The third of four gear stages in a small servo turns on a fixed 1.5 mm steel pin and carries 0.28 N m for moments at stall, a third of that for long. Measured up from the gear on which it rests, an acetal pinion (10 teeth, module 0.4, 25 degrees, 0.84 mm thick on the pitch circle) drives it from 9.3 mm away between 3.55 and 6.0, turning 3.6 times faster, and it drives an acetal output wheel (42 teeth, module 0.4, 28 degrees, 0.60 mm thick) 11.6 mm away between 0 and 3.6, turning 2.625 times slower. The driving gear has a 9.6 mm drum below its pinion, the output shaft is 6.9 mm thick above its wheel, and the roof is at 6.15; 200,000 a year.

Strength picks the material here. The 36-tooth wheel has room for only a 2.2 mm face between the output wheel and the roof, and its teeth take 280/7.3 = 38 N. On a 0.77 mm foot, loaded 0.55 mm up, that is 6 x 38 x 0.55/(2.2 x 0.77²) = 96 MPa. Acetal yields at 65 to 70. Glass-filled nylon holds about 110 when conditioned, enough for short stalls.

Its stiffer teeth can also be the thinner of each pair, 0.47 and 0.59 mm on the pitch circle, which leaves thickness for the acetal ones. The 16-tooth pinion is 3.8 mm long. It covers the output wheel's whole face and lifts the large wheel 0.2 mm clear of it.

Both rows are moulded in one piece with a 1.55 mm bore, chamfered at the foot to find the pin.

The part in CadQuery (millimetres):

```python
"""Third gear."""

import math
import cadquery as cq

lead_in = 0.2
# Teeth: count, module, pressure angle, thickness, root diameter, tip diameter
wheel_3 = (36, 0.4, 25, 0.47, 13.3, 15.1)
pinion_3 = (16, 0.4, 28, 0.59, 5.55, 7.2)
wheel_3_t = 2.2
gear_3_h = 6.0
pin_bore_d = 1.55


def level(z):
    return cq.Workplane("XY").workplane(offset=z)


def polar(r, angle):
    return (r * math.cos(angle), r * math.sin(angle))


def gear_outline(plane, teeth, gap_at_left=False):
    """Involute teeth with round roots. A tooth points along +x, or a gap along -x."""
    z, m, pressure_angle, thickness, root_d, tip_d = teeth
    alpha, half_pitch = math.radians(pressure_angle), math.pi / z
    pitch_r, root_r = m * z / 2, root_d / 2
    base_r, foot_r = pitch_r * math.cos(alpha), root_r + 0.2 * m
    flank = []
    for k in range(5):
        r = foot_r + (tip_d / 2 - foot_r) * (k / 4) ** 1.5
        roll = math.acos(min(base_r / r, 1))
        flank.append((r, thickness / (2 * pitch_r) + math.tan(alpha) - alpha - math.tan(roll) + roll))
    foot = flank[0][1]
    first = math.pi + half_pitch if gap_at_left else 0
    outline = plane.moveTo(*polar(foot_r, first - foot))
    for k in range(z):
        mid = first + 2 * k * half_pitch
        rising = [polar(r, mid - half) for r, half in flank]
        falling = [polar(r, mid + half) for r, half in reversed(flank)]
        outline = (
            outline.spline(rising[1:], includeCurrent=True)
            .threePointArc(polar(tip_d / 2, mid), falling[0])
            .spline(falling[1:], includeCurrent=True)
            .threePointArc(polar(root_r, mid + half_pitch),
                           polar(foot_r, mid + 2 * half_pitch - foot))
        )
    return outline.close()


pinion = gear_outline(level(0), pinion_3).extrude(gear_3_h - wheel_3_t)
wheel = gear_outline(level(gear_3_h - wheel_3_t), wheel_3, gap_at_left=True).extrude(wheel_3_t)

gear = (
    pinion.union(wheel)
    .faces(">Z").workplane(origin=(0, 0, 0)).hole(pin_bore_d)
    .edges(cq.selectors.BoxSelector((-pin_bore_d, -pin_bore_d, -lead_in),
                                    (pin_bore_d, pin_bore_d, lead_in), boundingbox=True))
    .chamfer(lead_in)
)

result = gear
```
